Two of these panels close the ends of a pool robot's filter bag, which makes 4,000 a year. The bag's long panel is sewn round their edge and takes its shape from them. Measure from the robot's middle and from the floor. The bag's mouth, at height 20, is bound with elastic that puts the cloth's outer face at 85.6 either side. Two wire bows hold the bag up, at 71.1 either side, with their tops at 215.5. Between them a screen takes up everything within 56 of the middle, from a round underside centred at height 92 upward. The body's walls stand 91 either side, but a lip round the mouth, from height 20 to 23, reaches in to 86.1. The cloth must hold fine dust and about 2 kg of wet leaves, in chlorinated water, and stand rinsing.

The panel has to go over both bows and yet pass under the screen, so it is a U: two uprights joined by a low bridge. Each upright is 29 wide, from 56.6 to 85.6 either side, and ends at 217, which is one cloth thickness above the bow. The notch follows the screen with 0.6 of clearance and leaves a bridge 15.4 high at the middle. Outside, 5.4 remains to the wall, so water can leave through the cloth. At the lip only 0.5 remains, so the seam allowances must be turned into the bag. Up to height 29 they have no room inside either, because the elastic there grips the lid's collar, and a fold of 1.5 would push the cloth out to 87.1. There the allowances must be left off and the edges butted and zigzagged together, under the elastic.

The upper corners have a 13 mm radius, because a sharp corner would pucker where the long panel is sewn round it.

I use microfibre cloth 1.5 thick, which catches dust and rinses clean. It must be all polyester, because chlorine attacks the polyamide in the common blends. A steel-rule die cuts every piece alike, so the seams meet, and it costs little at this volume. These are finished sizes; above height 29 the seam allowance comes on top.

The part in build123d (millimetres):

```python
"""Bag end. X is measured from the robot's middle and Y up from the floor, so heights named z are drawn along Y; Z is the cloth's thickness."""

from math import acos, sin, tan
from build123d import *

draft = 0.6
body_z = 20
screen_r = 53.5
screen_t = 2.5
screen_centre_z = 92
collar_x = 83.3
collar_y = 193
bag_t, bag_top, bag_r, elastic_t, elastic_grip = 1.5, 217, 13, 1, 0.2
bag_valley = screen_r + screen_t + 0.6
bag_x, bag_y = (collar - elastic_grip + elastic_t + bag_t for collar in (collar_x, collar_y))
ADD = Mode.ADD


def mirrored(half):
    """A right half, listed upward, and its mirror image."""
    return [*half, *((-p[0], *p[1:]) for p in reversed(half) if p[0])]


def outline(corners, plane=Plane.XY):
    """A face through corners (x, y) or (x, y, radius)."""
    points, ends = [Vector(*c[:2]) for c in corners], []
    for k, (corner, p) in enumerate(zip(corners, points)):
        if len(corner) == 2:
            ends.append((p, None, p))
            continue
        a, b = (points[k - 1] - p).normalized(), (points[(k + 1) % len(points)] - p).normalized()
        half, r = acos(a.dot(b)) / 2, corner[2]
        ends.append((p + a * (r / tan(half)), p + (a + b).normalized() * (r / sin(half) - r), p + b * (r / tan(half))))
    edges = []
    for (start, middle, end), following in zip(ends, ends[1:] + ends[:1]):
        if middle is not None:
            edges.append(Edge.make_three_point_arc(start, middle, end))
        if (following[0] - end).length > 1e-6:
            edges.append(Edge.make_line(end, following[0]))
    return plane * Face(Wire(edges))


def pull(face, z0, z1, mode=ADD, angle=draft):
    """Extrudes a face from height z0 to z1 with draft: it narrows toward z1."""
    way = Vector(0, 0, z1 - z0)
    face = (face if face.normal_at().dot(way) > 0 else -face).translate((0, 0, z0))
    add(Solid.extrude_taper(face, way, angle) if angle else Solid.extrude(face, way), mode=mode)


def bag_section(inset):
    """The bag hangs over its two supports and passes under the screen between them."""
    x, valley, top, r = bag_x - inset, bag_valley + inset, bag_top - inset, bag_r - inset
    return mirrored([(x, body_z), (x, top, r), (valley, top, r), (valley, screen_centre_z - valley, valley)])


with BuildPart() as panel:
    pull(outline(bag_section(0)), 0, bag_t, angle=0)

result = panel.part
```
